Two side members, 42.1 mm apart, make the steering arm of a battery cart: 300 a year. One design should serve both sides.

Heights are from the floor, lengths from the kingpin's axis, forward positive. Between the members lie:
- a top plate, 187 to 200 high, from -50 to 215
- a floor plate with its underside at 132, from 30 to 215
- a crank plate at the rear end, 156 to 169 high.

The front axle, a 25.4 mm bar, crosses at 0, 100 high. The tiller pivots on an M10 screw at 271, 174 high, between friction washers 36 across. Its stop sits on another M10 screw 33 below and 2.9 ahead, where the tiller's slanted foot presses on it with a lever of only 16.5. A rubber buffer, 50 across, meets the arm's side at 205, 172 high.

The axle carries up to 2.5 kN when the cart runs over a joint in the floor. A hand pushes the tiller with 100 N, 966 above the pivot. The deck's underside is at 212.

Everything here lies between two flat sides, so each cheek is a laser-cut plate of 6.35 mm S235 with no bends, and the same piece fits left and right. The plates between them are welded in and close the arm to a box.

The tiller's stop is the hardest point. 100 N at 966 mm make 97 Nm, which the stop takes on a lever of 16.5 mm: 5.9 kN. If one cheek carried it all, the M10 screw would press on its hole with 92 MPa.

The upper edge is at 200, level with the top plate and 12 under the deck. Ahead, the lower edge is at 128, which leaves 4 mm for the floor plate's weld. The front edge, at 289, just backs the whole friction washer. At the rear the cheek drops to 70 and keeps 17 mm of steel under the axle's hole. The buffer meets plain plate.

Two 7 mm holes at 247 are spare. The arm is powder coated after welding.

The part in CadQuery (millimetres):

```python
"""Steering cheek.

x = 0 is the kingpin's axis, and forward is -x; y is the height from the floor. ARM_REAR, ARM_FRONT, PIVOT_U and SPARE_HOLE_U are lengths forward of the kingpin.
"""

import math
import cadquery as cq

T6 = 6.35
TUBE = 38.1
BAR_SMALL, BAR_LARGE = 19.05, 25.4
WELD_PLAY = 0.2  # of a bar in the hole that it is welded into
FRONT_D = 200
ARM_TOP = 200
ARM_LOW = 128
ARM_REAR = -50
ARM_FRONT = 289
PIVOT_U, PIVOT_Z, SPARE_HOLE_U = 271, 174, 247
FOLD = 60
FOOT_RISE = 35


def polar(radius, degrees, centre=(0, 0)):
    return (centre[0] + radius * math.cos(math.radians(degrees)), centre[1] + radius * math.sin(math.radians(degrees)))


def outline(*corners, thickness):
    """A polygonal plate; a third number rounds that corner."""
    plate = cq.Workplane("XY").polyline([c[:2] for c in corners]).close().extrude(thickness)
    for c in corners:
        if len(c) == 3:
            corner = cq.selectors.NearestToPointSelector((c[0], c[1], thickness / 2))
            plate = plate.edges("|Z").edges(corner).fillet(c[2])
    return plate


FOLD_STOP = polar((TUBE + BAR_SMALL) / 2 / math.cos(math.radians(FOLD / 2)), FOOT_RISE - 90 - FOLD / 2, (PIVOT_U, PIVOT_Z))  # the tiller's stop: length forward of the kingpin, and height

result = (
    outline(
        (-ARM_REAR, ARM_TOP),
        (-ARM_FRONT, ARM_TOP, 6),
        (-ARM_FRONT, ARM_LOW, 6),
        (-80, ARM_LOW, 30),
        (-25, 70, 20),
        (-ARM_REAR, 70, 25),
        thickness=T6,
    )
    .faces(">Z")
    .workplane(origin=(0, 0, 0))
    .pushPoints([(-PIVOT_U, PIVOT_Z), (-FOLD_STOP[0], FOLD_STOP[1])])
    .hole(10.5)
    .pushPoints([(-SPARE_HOLE_U, z) for z in (PIVOT_Z, FOLD_STOP[1])])
    .hole(7)
    .pushPoints([(0, FRONT_D / 2)])
    .hole(BAR_LARGE + WELD_PLAY)
)
```
